Design the small gear that keeps a sliding rack wall parallel. Two of them share a shaft, and each rolls on a plastic gear rack.

- Rack: module 0.8, 20 degree pressure angle, 13 mm wide. The shaft's axis is 6.8 mm above its pitch line.
- Shaft: 6 mm steel with a flat 1.5 mm from its axis along the last 11 mm. The gear is pushed on from the end, by hand.
- Housing pocket: 12.4 mm long and 16 mm across. Nothing else holds the gear on the shaft.
- Up to 25 N at the teeth, about eight turns per stroke, several strokes a shift.
- No grease, 10 to 80 °C.
- 24,000 pieces a year.

An axis 6.8 mm above the pitch line gives 13.6 / 0.8 = 17 teeth, about the fewest that avoid undercut at 20 degrees. Acetal runs dry and moulds well at this size.

The teeth are 8 mm wide. With a form factor of 0.3 they see 25 / (8 x 0.8 x 0.3) = 13 MPa, which is light for acetal. They are 0.08 mm thinner than half the pitch, which leaves backlash, so that moulding scatter doesn't bind the mesh.

A hub 1.5 mm long on each side brings the length to 11 mm. The gear then fills most of the pocket and covers the whole flat. The bore is D-shaped with 0.1 mm of play on the diameter, and both ends are chamfered, so either end goes on first. The mould parts at the end of the teeth, which have no draft.

The model, in CadQuery:

```python
"""Pinion. Involute teeth between two hubs; a D bore keys it, and the housing's pocket keeps it on its shaft."""

from math import acos, cos, pi, radians, sin, sqrt, tan
import cadquery as cq

DRAFT = 1
EDGE = 0.5
MODULE = 0.8
TEETH = 17
PRESSURE = 20
BACKLASH = 0.16
PINION_W, HUB_D, HUB_L = 8, 9.5, 1.5
SHAFT_D, SHAFT_FLAT, PINION_PLAY = 6, 1.5, 0.1
PITCH_R = MODULE * TEETH / 2
PINION_L = PINION_W + 2 * HUB_L


base, root, tip = PITCH_R * cos(radians(PRESSURE)), PITCH_R - 1.25 * MODULE, PITCH_R + MODULE

def involute(r):
    return tan(acos(base / r)) - acos(base / r)

def polar(r, angle):
    return r * cos(angle), r * sin(angle)

def flank(r, side, turn):
    angle = (pi * MODULE - BACKLASH) / (4 * PITCH_R) + involute(PITCH_R) - involute(max(r, base))
    return polar(r, turn + side * angle)

profile = cq.Workplane("XY").moveTo(*flank(root, -1, 0))
for k in range(TEETH):
    turn, following = 2 * pi * k / TEETH, 2 * pi * (k + 1) / TEETH
    profile = (
        profile.lineTo(*flank(base, -1, turn))
        .threePointArc(flank((base + tip) / 2, -1, turn), flank(tip, -1, turn))
        .threePointArc(polar(tip, turn), flank(tip, 1, turn))
        .threePointArc(flank((base + tip) / 2, 1, turn), flank(base, 1, turn))
        .lineTo(*flank(root, 1, turn))
        .threePointArc(polar(root, (turn + following) / 2), flank(root, -1, following))
    )
pinion = profile.close().extrude(PINION_W / 2, both=True)

hub = cq.Workplane("XY").workplane(offset=PINION_W / 2).circle(HUB_D / 2).extrude(HUB_L, taper=DRAFT)
pinion = pinion.union(hub).union(hub.mirror("XY"))

bore_r = (SHAFT_D + PINION_PLAY) / 2
flat_x = SHAFT_FLAT + PINION_PLAY / 2
flat_y = sqrt(bore_r**2 - flat_x**2)
bore = (
    cq.Workplane("XY")
    .moveTo(flat_x, -flat_y)
    .lineTo(flat_x, flat_y)
    .threePointArc((-bore_r, 0), (flat_x, -flat_y))
    .close()
    .extrude(PINION_L, both=True)
)
pinion = pinion.cut(bore)

reach = bore_r + EDGE
around_bore = cq.selectors.BoxSelector(
    (-reach, -reach, -PINION_L), (reach, reach, PINION_L), boundingbox=True
)
pinion = pinion.faces("<Z or >Z").edges(around_bore).chamfer(EDGE)  # lead-ins for the shaft

result = pinion
```
